The upper housing of an outdoor camera head carries the tilt axis and keeps rain off the drive. Origin: pan axis, mounting face.

It meets the lower body's gasket, 3 mm foam squeezed to 2, at height 103 on an oval 200 x 137 mm with 134 mm flats. Four M3 threads face outward at x ±49, height 107.5, in lugs whose tops are at 113. The tilt axis lies across at x -13, height 183. Two 17 x 26 x 5 bearings start at y ±46.8, with 20 x 26 x 4 seals outside. A 49.8 mm wheel sits at y 38, and an upright worm at (-43, 38) ends in a flanged 10 mm bush seated at 200. The drive frame bolts on with M4 screws at height 147: (-67, 51), (22, -38), and with 6 mm dowels (22, 38), (-49, -36).

The platform's legs swing outside y ±58, down to 26 below the axis. Payload 15 kg; worm thrust 660 N. 5,000 a year.

One casting holds both bearings, the worm's bush and the frame's posts, so the gear centres depend mainly on the machining of this one part. Die-cast A380 with a 3 mm wall suits the shape and the volume. A slide on each side cores the bearing openings, and powder coat protects the outside.

The roof follows the drive. Two humps of 30 mm radius leave 27 inside, 2 mm over the wheel. A lower tunnel covers the shaft between them, and a 20.5 mm boss rises over the worm, where the wall thins to 1.6 mm.

The shoulder at 158 is 25 mm below the tilt axis and would catch the legs, so scallops of 38 mm radius are cut into it.

The wheel's bearing seat is bored 0.01 under 26 mm and locates the shaft. The other is 0.01 over, with its shoulder 0.15 deeper, so that bearing floats. Ribs inside stand on the lower body's lugs, so the screws do not carry the weight.

The part in CadQuery (millimetres):

```python
"""Cover."""

import math
import cadquery as cq


def sin(angle):
    return math.sin(math.radians(angle))


def cos(angle):
    return math.cos(math.radians(angle))


def tan(angle):
    return math.tan(math.radians(angle))


DRAFT = 1
CORE_DRAFT = 2
STOCK = 0.5
PITCH = {2: 0.4, 3: 0.5, 4: 0.7, 5: 0.8}  # ISO coarse threads
CLEAR = {2: 2.4, 3: 3.4, 4: 4.5, 5: 5.5}  # clearance holes
SINK_D = 6.6  # countersink in which an ISO 7046 M3 head lies just under the face
LEAD_IN = 0.5
REAM_STOCK = 0.2
THIN_FIT = 0.01
RIB_T = 3
BODY_L, BODY_W, FLAT_L, BODY_CORNER = 200, 137, 134, 7
SEAM_Z = 103
LUG_DEPTH = 9
LUG_Z = 113
COVER_SCREW_X, COVER_SCREW_Z = 49, 107.5
SLEEVE_D = 6
SLEEVE_DEPTH = 3.2
SLEEVE_SEAT = SLEEVE_D - 0.03
COVER_WALL, SHOULDER_Z, SHOULDER_R = 3, 158, 5
TILT_X, TILT_Z = -13, 183
STEP_L, STEP_W, STEP_CORNER, STEP_EDGE, STEP_FOOT, BLEND = 121, 113, 7, 5, 3.5, 2
HUMP_R, HUMP_Y, HUMP_EDGE, TUNNEL_R, SCALLOP_R = 30, 20, 3.5, 15.5, 38
WORM_CENTRES, WORM_Y, BOSS_D, BOSS_Z = 30, 38, 20.5, 209
WORM_X = TILT_X - WORM_CENTRES
BOSS_ROOM, BOSS_NECK, BOSS_ROOM_Z = 18, 15.5, (191.5, 194)  # round the worm and round its upper bearing
RAMP_W, RAMP_END, RAMP_ANGLE = 20, 37, 32
TILT_BEARING = (17, 26, 5)
TILT_SEAT_Y, CHEEK_Y, CHEEK_R, CHEEK_GAP = 46.8, 44.6, 16.5, 22
TILT_SEATS = {1: (TILT_BEARING[1] - THIN_FIT, TILT_SEAT_Y), -1: (TILT_BEARING[1] + THIN_FIT, TILT_SEAT_Y - 0.15)}  # bore and shoulder: the wheel's side locates, the other floats
BUSH = (6, 10, 4)
BUSH_FLANGE_D = 14
BUSH_Z = 200
BUSH_SEAT_L = 4.5
SPOT_FACE_D = BUSH_FLANGE_D + 1
POST_D, POST_DRAFT, POSTS, SLEEVED_POSTS = 8.5, 0.8, [(-67, 51), (22, -38)], [(22, 38), (-49, -36)]
POST_THREADS = [(POSTS, 7.2), (SLEEVED_POSTS, 11.5)]
FRAME_Z = 143
FRAME_T = 4


def polar(radius, angle):
    return radius * cos(angle), radius * sin(angle)


def facing(body, origin, way, x_dir=None):
    """The body moved to a place whose z axis points that way."""
    place = cq.Location(cq.Plane(origin=origin, xDir=x_dir, normal=way))
    return cq.Workplane(obj=body.val().moved(place))


def rounded(length, width, radius, at, z):
    """The outline of a rounded rectangle at height z."""
    x, y = length / 2, width / 2
    k = radius * (1 - cos(45))
    return (
        cq.Workplane(origin=(at[0], at[1], z))
        .moveTo(-x + radius, -y)
        .lineTo(x - radius, -y)
        .threePointArc((x - k, -y + k), (x, -y + radius))
        .lineTo(x, y - radius)
        .threePointArc((x - k, y - k), (x - radius, y))
        .lineTo(-x + radius, y)
        .threePointArc((-x + k, y - k), (-x, y - radius))
        .lineTo(-x, -y + radius)
        .threePointArc((-x + k, -y + k), (-x + radius, -y))
        .close()
        .val()
    )


def drafted(length, width, radius, z0, z1, angle, at=(0, 0)):
    """A rounded rectangle drawn at z0 and carried to z1, narrowing on the way."""
    inset = abs(z1 - z0) * tan(angle)
    start = rounded(length, width, radius, at, z0)
    end = rounded(length - 2 * inset, width - 2 * inset, radius - inset, at, z1)
    return cq.Workplane(obj=cq.Solid.makeLoft([start, end], True))


def turned(profile):
    """A profile of (radius, z) revolved about z."""
    return cq.Workplane("XZ").polyline(profile).close().revolve(360, (0, 0, 0), (0, 1, 0))


def taper(diameter, z0, z1, angle, at=(0, 0)):
    """A round boss or core pin of that diameter at z0, narrowing toward z1 (widening, if the angle is negative)."""
    profile = [(0, z0), (diameter / 2, z0), (diameter / 2 - abs(z1 - z0) * tan(angle), z1), (0, z1)]
    return turned(profile).translate((at[0], at[1], 0))


def tapped(size, depth):
    """A blind thread down from z = 0; the tap drill goes two pitches further."""
    core, end = (size - PITCH[size]) / 2, -depth - 2 * PITCH[size]
    return turned([(0, 1), (size / 2, 1), (size / 2, -depth), (core, -depth), (core, end), (0, end - core / tan(59))])


def seat(diameter, depth):
    """A bored seat down from z = 0, with its lead-in."""
    r = diameter / 2
    return turned([(0, 1), (r + LEAD_IN + 1, 1), (r, -LEAD_IN), (r, -depth), (0, -depth)])


def reamed(diameter, depth):
    """A blind seat whose flat drill goes on beyond the reamer."""
    r, pilot = diameter / 2, (diameter - REAM_STOCK) / 2
    return turned([(0, 1), (r + LEAD_IN + 1, 1), (r, -LEAD_IN), (r, -depth), (pilot, -depth), (pilot, -depth - STOCK), (0, -depth - STOCK)])


def countersunk(diameter, sink, depth):
    """A screw hole down from z = 0 with a 90 degree countersink, clear above."""
    r, rim = diameter / 2, sink / 2
    return turned([(0, depth), (rim, depth), (rim, 0), (r, r - rim), (r, -depth), (0, -depth)])


def at_height(z):
    return lambda e: abs(e.BoundingBox().zmin - z) + abs(e.BoundingBox().zmax - z) < 1e-3


def above(z):
    return lambda e: e.BoundingBox().zmin > z


def sharp(part):
    """Picks the edges at which two faces of the part make a corner."""
    faces = [(face, face.Edges()) for face in part.faces().vals()]

    def corner(edge):
        middle = edge.positionAt(0.5)
        normals = [face.normalAt(middle) for face, rim in faces if any(edge.isSame(e) for e in rim)]
        return len(normals) == 2 and normals[0].dot(normals[1]) < 0.99

    return corner


def oval(inset, z):
    """The body's plan at the seam: two flats and two round ends."""
    rise = (BODY_L - FLAT_L) / 2
    radius = (BODY_W ** 2 / 4 + rise ** 2) / (2 * rise)
    corner = max(BODY_CORNER - inset, 3)
    centre = BODY_L / 2 - radius
    # centre of the corner's arc, and where that arc meets the round end
    y = BODY_W / 2 - inset - corner
    x = centre + math.sqrt((radius - inset - corner) ** 2 - y ** 2)
    turn = math.degrees(math.atan2(y, x - centre))
    end_x, end_y = polar(radius - inset, turn)
    end_x += centre
    mid_x, mid_y = polar(corner, (turn + 90) / 2)
    mid_x, mid_y = x + mid_x, y + mid_y
    flat, tip = y + corner, BODY_L / 2 - inset
    return (
        cq.Workplane(origin=(0, 0, z))
        .moveTo(-x, -flat)
        .lineTo(x, -flat)
        .threePointArc((mid_x, -mid_y), (end_x, -end_y))
        .threePointArc((tip, 0), (end_x, end_y))
        .threePointArc((mid_x, mid_y), (x, flat))
        .lineTo(-x, flat)
        .threePointArc((-mid_x, mid_y), (-end_x, end_y))
        .threePointArc((-tip, 0), (-end_x, -end_y))
        .threePointArc((-mid_x, -mid_y), (-x, -flat))
        .close()
        .val()
    )


def arch(plane, radius, drop, angle=CORE_DRAFT):
    """A half round whose sides run on down by drop, spreading by the draft."""
    x, y = polar(radius, angle)
    foot = x + (y + drop) * tan(angle)
    return (
        plane.moveTo(x, y)
        .threePointArc((0, radius), (-x, y))
        .lineTo(-foot, -drop)
        .lineTo(foot, -drop)
        .close()
    )


COVER_SCREWS = [(x, side) for side in (-1, 1) for x in (-COVER_SCREW_X, COVER_SCREW_X)]


def cover_skirt(wall):
    top = SHOULDER_Z - wall
    plans = [oval(wall, SEAM_Z), oval(wall + (top - SEAM_Z) * tan(DRAFT), top)]
    skirt = cq.Workplane(obj=cq.Solid.makeLoft(plans, True))
    skirt = skirt.cut(
        cq.Workplane("XZ", origin=(TILT_X, BODY_L / 2, TILT_Z)).circle(SCALLOP_R + wall).extrude(BODY_L)
    )
    skirt = skirt.edges("|Y").filter(at_height(top)).fillet(2 * SHOULDER_R - wall)
    return skirt.edges().filter(above(SEAM_Z + 1)).filter(sharp(skirt)).fillet(SHOULDER_R - wall)


def cover_step(wall):
    """The step with its two humps."""
    top, foot = TILT_Z - wall, TILT_Z - SCALLOP_R - 2 * COVER_WALL
    grow = 2 * (SHOULDER_Z - foot) * tan(DRAFT) - 2 * wall
    y, lean = HUMP_Y + wall, 2 * HUMP_R * tan(CORE_DRAFT)
    step = arch(cq.Workplane("XZ", origin=(TILT_X, BODY_W, TILT_Z)), HUMP_R - wall, 2 * COVER_WALL).extrude(2 * BODY_W)
    step = step.cut(
        cq.Workplane("YZ", origin=(-BODY_L, 0, 0))
        .polyline([(-y + lean, TILT_Z - 2 * HUMP_R), (y - lean, TILT_Z - 2 * HUMP_R), (y + lean, TILT_Z + 2 * HUMP_R), (-y - lean, TILT_Z + 2 * HUMP_R)])
        .close()
        .extrude(2 * BODY_L)
    )
    step = (
        step.edges()
        .filter(above(TILT_Z))
        .filter(lambda e: e.geomType() == "ELLIPSE")
        .fillet(HUMP_EDGE - wall / 2)
    )
    step = step.union(
        cq.Workplane(origin=(0, 0, foot)).box(BODY_L, 2 * BODY_W, top - foot, centered=(True, True, False))
    )
    step = step.intersect(drafted(STEP_L + grow, STEP_W + grow, STEP_CORNER - wall, foot, TILT_Z + 2 * HUMP_R, DRAFT))
    step = (
        step.edges()
        .filter(at_height(top))
        .filter(lambda e: abs(e.positionAt(0.5).x - TILT_X) < HUMP_R + 1 and abs(e.positionAt(0.5).y) < STEP_W / 2 - 2 * STEP_EDGE)
        .fillet(BLEND)
    )
    return step.edges().filter(above(top - 0.01)).filter(sharp(step)).fillet(STEP_EDGE - wall)


def cover_ramp(wall):
    """One of the two sloping bosses behind the humps, on y = 0."""
    width, end = RAMP_W - 2 * wall, RAMP_END - wall
    slope = cq.Plane(
        origin=(RAMP_END, 0, TILT_Z + 1.5 - wall / cos(RAMP_ANGLE)),
        xDir=(0, 1, 0),
        normal=(sin(RAMP_ANGLE), 0, cos(RAMP_ANGLE)),
    )
    return (
        drafted(end - TILT_X, width, width / 2 - 1, TILT_Z - 2 * COVER_WALL, TILT_Z + 2 * HUMP_R, CORE_DRAFT, ((end + TILT_X) / 2, 0))
        .cut(cq.Workplane(slope).rect(2 * BODY_L, 2 * BODY_L).extrude(BODY_L))
        .cut(
            cq.Workplane("YZ", origin=(TILT_X + HUMP_R / 2 - wall, 0, TILT_Z))
            .rect(2 * BODY_L, 2 * BODY_L)
            .extrude(-BODY_L)
        )
        .edges()
        .filter(above(TILT_Z - 1.5 * COVER_WALL))
        .filter(lambda e: e.positionAt(0.5).x > TILT_X + HUMP_R / 2 + 1)
        .fillet(1)
    )


def cover_form(wall=0):
    form = cover_skirt(wall).union(cover_step(wall))
    if not wall:
        form = (
            form.edges()
            .filter(lambda e: TILT_Z - SCALLOP_R - 1 < e.positionAt(0.5).z < SHOULDER_Z + 1)
            .filter(sharp(form))
            .fillet(STEP_FOOT)
        )
    reach = HUMP_Y + 3 * COVER_WALL
    form = form.union(
        arch(cq.Workplane("XZ", origin=(TILT_X, reach, TILT_Z)), TUNNEL_R - wall, 2 * COVER_WALL).extrude(2 * reach)
    )
    if wall:
        boss = taper(BOSS_ROOM, BOSS_ROOM_Z[0], TILT_Z - 2 * COVER_WALL, -DRAFT, (WORM_X, WORM_Y))
        neck = turned([(0, BOSS_ROOM_Z[0]), (BOSS_ROOM / 2, BOSS_ROOM_Z[0]), (BOSS_NECK / 2 + 0.1, BOSS_ROOM_Z[1]), (BOSS_NECK / 2, BUSH_Z - STOCK), (0, BUSH_Z - STOCK)])
        boss = boss.union(neck.translate((WORM_X, WORM_Y, 0)))
    else:
        boss = taper(BOSS_D, BOSS_Z, TILT_Z - 2 * COVER_WALL, -DRAFT, (WORM_X, WORM_Y))
        boss = boss.edges().filter(at_height(BOSS_Z)).fillet(1)
    form = form.union(boss)
    ramp = cover_ramp(wall)
    for y in (WORM_Y, -WORM_Y):
        form = form.union(ramp.translate((0, y, 0)))
    if not wall:
        form = form.edges().filter(above(TILT_Z - COVER_WALL)).filter(sharp(form)).fillet(BLEND - 0.5)
    return form


def cover_cheek():
    """The bearing boss inside the +y hump; two ribs on it are the bearing's shoulder."""
    plane = cq.Plane(origin=(TILT_X, CHEEK_Y - 1, TILT_Z), xDir=(1, 0, 0), normal=(0, 1, 0))
    face = cq.Plane(origin=(0, CHEEK_Y, TILT_Z), xDir=(1, 0, 0), normal=(0, cos(1.5), sin(1.5)))
    return (
        arch(cq.Workplane(plane), CHEEK_R, HUMP_R)
        .extrude(STEP_W / 2 - CHEEK_Y)
        .cut(cq.Workplane(face).rect(2 * BODY_L, 2 * BODY_L).extrude(-BODY_L))
        .cut(drafted(CHEEK_GAP - 0.2, 10, 0.8, TILT_Z - CHEEK_R - 1, TILT_Z + HUMP_R - 2.5, DRAFT, (TILT_X, TILT_SEAT_Y - 4.4)))
    )


def bearing_core(side, end=STEP_W):
    """What the slide on that side cores out for bearing and seal."""
    mouth, r = STEP_W / 2 + 1, TILT_BEARING[1] / 2 - 0.3
    core = turned([(0, end), (r + 1, end), (r, mouth), (r - 0.4, CHEEK_Y - 1), (0, CHEEK_Y - 1)])
    for way in (1, -1):
        core = core.cut(
            cq.Workplane(origin=(way * (CHEEK_GAP + r) / 2, 0, TILT_SEAT_Y + STOCK - r))
            .box(r, 2 * r, r, centered=(True, True, False))
        )
    return facing(core, (TILT_X, 0, TILT_Z), (0, side, 0), (1, 0, 0))


def cover_room():
    cheek = cover_cheek()
    room = cover_form(COVER_WALL).cut(cheek).cut(cheek.mirror("XZ"))
    for at in POSTS + SLEEVED_POSTS:
        room = room.cut(taper(POST_D, FRAME_Z + FRAME_T, TILT_Z + HUMP_R, -POST_DRAFT, at))
    for x, side in COVER_SCREWS:  # ribs that stand on the lower body's lugs
        room = room.cut(drafted(RIB_T + 1, 2 * LUG_DEPTH - 1, 1.2, SHOULDER_Z, LUG_Z, DRAFT, (x, side * BODY_W / 2)))
    return room.union(taper(BUSH[1] - 2 * STOCK, BUSH_Z - 1, BUSH_Z + BUSH[2] + 1.5, 3, (WORM_X, WORM_Y)))


def cover_casting():
    cover = cover_form().cut(cover_room())
    for side in (1, -1):
        cover = cover.cut(bearing_core(side))
    return cover


SIDE_Y = STEP_W / 2 - (TILT_Z - SHOULDER_Z) * tan(DRAFT)
COVER_SCREW_Y = BODY_W / 2 - (COVER_SCREW_Z - SEAM_Z) * tan(DRAFT)

cover = cover_casting()
for side, (bore, shoulder) in TILT_SEATS.items():
    cover = cover.cut(facing(seat(bore, SIDE_Y - shoulder), (TILT_X, side * SIDE_Y, TILT_Z), (0, side, 0)))
cover = cover.cut(cq.Workplane(origin=(WORM_X, WORM_Y, BUSH_Z)).circle(SPOT_FACE_D / 2).extrude(-1))
cover = cover.cut(facing(reamed(BUSH[1], BUSH_SEAT_L), (WORM_X, WORM_Y, BUSH_Z), (0, 0, -1)))
for places, thread in POST_THREADS:
    for x, y in places:
        cover = cover.cut(facing(tapped(4, thread), (x, y, FRAME_Z + FRAME_T), (0, 0, -1)))
for x, y in SLEEVED_POSTS:
    cover = cover.cut(facing(reamed(SLEEVE_SEAT, SLEEVE_DEPTH), (x, y, FRAME_Z + FRAME_T), (0, 0, -1)))
for x, side in COVER_SCREWS:
    cover = cover.cut(
        facing(countersunk(CLEAR[3], SINK_D, COVER_WALL + 1), (x, side * COVER_SCREW_Y, COVER_SCREW_Z), (0, side, 0))
    )

result = cover
```
